Behind the hanging post of a manipulator, a large air cylinder balances the arm. It hangs from a boss; this part carries the boss from the post.

Take the boss's axis as datum.
- The boss is 60 mm in diameter, horizontal, 275 mm behind the axis of the post.
- The post is a tube of 168 mm diameter. Its top flange has its underside 44 mm above the datum.
- The cylinder pushes the boss straight up, with 14.1 kN at the highest air pressure.
- The cylinder's body is 180 mm square and begins 35 mm below the datum. It swings up to 3° toward the post and must not touch.
- The boss will be bored after the post is welded up.

One per machine, 60 a year, painted with the post.

An upward force 191 mm from the post's surface calls for depth in one upright plane. A single laser-cut plate on the centre line gives it, 15 mm thick in S355, welded to the boss, the post and the flange above.

The cylinder's body decides the outline. It reaches 90 mm toward the post, and a few more when it swings, so the lower edge stays 25 below the datum almost as far as the knee, 105 mm from the boss. There it turns on a radius of 10 mm and drops steeply to 140 below, in the free corner beside the post.

That knee is the weakest section, 69 mm high without its radius: 14.1 kN × 105 mm = 1,480 N m, over 11.9 cm³, is 124 MPa. At the post the plate is 176 high and the stress falls to 35 MPa, which is kind to the weld.

The knee is an inner corner on the side that the push stretches, and its stress rises and falls with the load. Left sharp, it would invite a crack, with a stress right in the corner well above 124 MPa. The radius of 10 mm keeps the peak below twice that figure, 248 MPa, against a yield of 355. It begins 100 mm from the boss's axis, and the swung cylinder's corner reaches only 92, so the 5 mm of room over the cylinder stays.

A round cut-out of 60 mm seats the boss for welding. The upper corner at the post is cut off by 8 mm to clear the flange's weld.

The model, in CadQuery:

```python
"""Cylinder lug. Reaches from the post to the boss, whose axis is the origin. Drawn flat: x points to the post, y up"""

import cadquery as cq

SLEW_Z = 2510  # height of the swivel that carries the post
TAIL = 275  # post's axis to the boss's
CARRIER_Z = 56
POST_D = 168
FLANGE_T = 15
POST_TOP = SLEW_Z - CARRIER_Z - 2 * FLANGE_T
CYLINDER_PIN_Z = 2380
BOSS_D = 60
CYLINDER_LUG_T, CYLINDER_LUG_KNEE, CYLINDER_LUG_DOWN = 15, 105, 140
CYLINDER_LUG_KNEE_R = 10  # the push stretches this inner corner

post, top, neck = TAIL - POST_D / 2, POST_TOP - CYLINDER_PIN_Z, BOSS_D / 2 - 5
boss = cq.Workplane("XY").circle(BOSS_D / 2).extrude(CYLINDER_LUG_T)
lug = (
    cq.Workplane("XY")
    .polyline([(20, -neck), (CYLINDER_LUG_KNEE, -neck), (post - 10, -CYLINDER_LUG_DOWN), (post, -CYLINDER_LUG_DOWN), (post, top - 8), (post - 8, top),
               (CYLINDER_LUG_KNEE, top), (20, neck)])
    .close()
    .extrude(CYLINDER_LUG_T)
    .edges("|Z")
    .edges(cq.selectors.NearestToPointSelector((CYLINDER_LUG_KNEE, -neck, CYLINDER_LUG_T / 2)))
    .fillet(CYLINDER_LUG_KNEE_R)
    .cut(boss)
)

result = lug
```
